Design the shin member of a walking exoskeleton. Heights are in mm below the knee's centre.

- Knee: the top enters a housing with an inside width of 21, which ends at 54. Two M5 bolts cross from side to side at 36.5 and 47.5, 3 behind and 3 ahead of the middle. Screw heads inside the housing reach down to 25.5.
- Cuff: a crossbar is held by two M5 bolts from side to side, at 256.5 and 267.5, also 3 behind and 3 ahead.
- Ankle: at 450 a fore-and-aft pivot needs a 12 H7 seat for a pressed bush. A stop pin bears on the member's flank up to 8 beyond the pivot's centre.
- Loads: 18 N·m sideways at the knee, and 196 N fore-and-aft at the cuff, acting up to 124 to one side of the member's middle, also with the foot off the floor and the knee against its stop.
- 20 a year; school workshops must be able to copy it.

A 20 mm square tube fits the 21 mm housing with room for shims, and gives flat faces to the cuff and the stop pin. With a 1.5 mm wall, 18 N·m sideways gives about 41 MPa across a bolt hole. The cuff's 196 N bends the tube hardest with the foot off the floor: 196 N × 215 mm = 42 N·m at the lower knee bolt, about 75 MPa. It acts up to 124 mm to the side, so it also twists the tube by 24 N·m, which is about 24 MPa of shear in the closed section. Even all together they come to about 123 MPa, little more than half of what S235 bears.

The tube starts at 29 mm, 3.5 mm below the screw heads, and so has 25 mm of its length in the housing. It ends 14 mm past the ankle's centre. That leaves 8 mm of wall beyond the seat, and a flank for the stop pin to meet.

It is sawn to 435 mm and drilled in a jig. The knee's holes are 5.1 mm, close on their bolts because that joint carries a moment. The cuff's are 5.5. Only the ankle's seat is reamed, through both walls in one pass.

The part in CadQuery (millimetres):

```python
"""Shin tube."""

import cadquery as cq

TUBE_W, TUBE_H, TUBE_WALL, TUBE_R = 20, 20, 1.5, 3  # width, depth, wall and outer corner radius
M5_HOLE = 5.5
M5_FIT = 5.1
PAIR = ((5.5, 3), (-5.5, -3))  # two bolts on a diagonal: along and across a tube
TUBE_SEAT = 12
THIGH, SHIN = 420, 450
KNEE_Z = -THIGH
KNEE_BOLT_Z, TUBE_END_Z = 42, 29
SHIN_CUFF_Z = KNEE_Z - 262
SHIN_END = 14


def leg_pair(z):
    return [(y, z + dz) for dz, y in PAIR]


def knee_pair(way):
    """y, z of the two bolts that hold a tube in the upper (1) or lower (-1) housing."""
    return [(-y, way * (KNEE_BOLT_Z + dz)) for dz, y in PAIR]


def tube_bar(w, h, r):
    """A bar with rounded corners, as long as the sawn tube."""
    return (
        cq.Workplane("XY", origin=(0, 0, -SHIN - SHIN_END))
        .rect(w, h)
        .extrude(SHIN + SHIN_END - TUBE_END_Z)
        .edges("|Z")
        .fillet(r)
    )


tube = tube_bar(TUBE_W, TUBE_H, TUBE_R).cut(
    tube_bar(TUBE_W - 2 * TUBE_WALL, TUBE_H - 2 * TUBE_WALL, TUBE_R - TUBE_WALL)
)

knee_holes = (
    cq.Workplane("YZ")
    .pushPoints(knee_pair(-1))
    .circle(M5_FIT / 2)
    .extrude(TUBE_W / 2, both=True)
)
cuff_holes = (
    cq.Workplane("YZ")
    .pushPoints(leg_pair(SHIN_CUFF_Z - KNEE_Z))
    .circle(M5_HOLE / 2)
    .extrude(TUBE_W / 2, both=True)
)
seat = (
    cq.Workplane("XZ")
    .center(0, -SHIN)
    .circle(TUBE_SEAT / 2)
    .extrude(TUBE_H / 2, both=True)
)

result = tube.cut(knee_holes).cut(cuff_holes).cut(seat)
```
